- Closes the top of a small vacuum valve, guides its stem and seals round it. All heights are above the pipe's axis, with the valve shut.
- Valve body: top face at 15 mm, tapped M16 x 1 and 8.5 mm deep. A copper ring, 16 x 20 x 1.5 mm, lies on it.
- Stem: stainless, put in from below. An 11 mm collar has its top at 4.5 mm; an M10 x 1 thread follows up to 18 mm, then a 7.9 mm shaft. It must rise 3.5 mm and stop there. Its cone has to meet a 5 mm seat squarely.
- Stem seal: an FKM O-ring, 7.5 x 1.5 mm, put in from above.
- Gland nut: M14 x 1, 7.5 mm deep inside, 17 mm across flats. It closes over the O-ring, and its top must stay below the handwheel at 36 mm; its end wall is 3 mm thick.
- Load: 100 N sideways on the handwheel.
- Sees water vapour at 13 mbar.
- 200 a year.

Everything here lies on one axis, so the part is turned from 24 mm hexagon bar, which also gives the spanner its flats. C360 brass cuts clean threads and lets a stainless stem turn without galling.

The M16 x 1 thread reaches down to 8 mm. The stem's collar, at 4.5 mm when shut, meets that end after 3.5 mm, so the bonnet is also the opening stop. The M10 x 1 thread is 15 mm deep and ends at 23 mm; the stem's thread rises only to 21.5 mm. Above it an 8 mm bore guides the 7.9 mm shaft. The M16 thread, its shoulder, the M10 thread and the guide are all cut in one chucking, which keeps the cone in line with its seat.

The O-ring sits in a pocket 10.3 mm across and 2 mm deep. The gap to the shaft is (10.3 - 7.9) / 2 = 1.2 mm, a 20% squeeze on the 1.5 mm cord. A 30° lead-in keeps the pocket's edge from cutting it. The top is at 32 mm, so the gland nut ends at 35 mm, 1 mm under the wheel.

CAD program (CadQuery, mm):

```python
"""Bonnet."""

from math import cos, radians, tan
import cadquery as cq

STEM_THREAD = (10, 1)
GLAND_THREAD = (14, 1)
BONNET_THREAD = (16, 1)
RELIEF, RUN_OUT = 2, 2.5  # groove behind a male thread; drilled depth beyond a tapped one
EDGE = 0.5
COPPER_T = 1.5
VALVE_TOP = 15
BONNET_AF = 24
BONNET_SEAT = VALVE_TOP + COPPER_T
BONNET_HEX_TOP = 24
BONNET_FOOT, BONNET_TOP, BONNET_TAP, GUIDE_D, PACKING_D, PACKING_H = 8, 32, 15, 8, 10.3, 2
PACKING_MOUTH = PACKING_D + 2 * EDGE * tan(radians(30))  # lead-in for the stem's O-ring


def rod(d, z0, z1):
    return cq.Workplane("XY", origin=(0, 0, min(z0, z1))).circle(d / 2).extrude(abs(z1 - z0))


def tap_drill(thread):
    return round(thread[0] - thread[1], 1)


def root(thread):
    return round(thread[0] - 1.5 * thread[1], 1)


def corners(af):
    return af / cos(radians(30))


def tapped(thread, mouth, depth, run_out=RUN_OUT):
    """A blind tapped hole from z = mouth, downward if depth is negative."""
    drilled = depth + (run_out if depth > 0 else -run_out)
    return rod(thread[0], mouth, mouth + depth).union(rod(tap_drill(thread), mouth, mouth + drilled))


def threaded(thread, shoulder, tip, relief=RELIEF):
    """A male thread with a relief at its shoulder and a chamfer at its tip."""
    way, lead = (1 if tip > shoulder else -1), (thread[0] - root(thread)) / 2
    return (
        rod(thread[0], shoulder + way * relief, tip)
        .edges(">Z" if way > 0 else "<Z")
        .chamfer(lead)
        .union(rod(root(thread), shoulder, tip - way * lead))
    )


def hexagon(af, z0, z1):
    """A length of hexagon bar with its corners turned off."""
    bar = cq.Workplane("XY", origin=(0, 0, z0)).polygon(6, corners(af)).extrude(z1 - z0)
    turned = rod(corners(af) + 0.2, z0, z1).edges("%CIRCLE").chamfer((corners(af) - af) / 2 + 0.2)
    return bar.intersect(turned)


bonnet = (
    hexagon(BONNET_AF, BONNET_SEAT, BONNET_HEX_TOP)
    .union(threaded(BONNET_THREAD, BONNET_SEAT, BONNET_FOOT))
    .union(threaded(GLAND_THREAD, BONNET_HEX_TOP, BONNET_TOP))
    .cut(tapped(STEM_THREAD, BONNET_FOOT, BONNET_TAP))
    .cut(rod(GUIDE_D, BONNET_FOOT, BONNET_TOP))
    .cut(rod(PACKING_D, BONNET_TOP - PACKING_H, BONNET_TOP))
    .cut(cq.Solid.makeCone(PACKING_D / 2, PACKING_MOUTH / 2, EDGE, cq.Vector(0, 0, BONNET_TOP - EDGE)))
)

result = bonnet
```
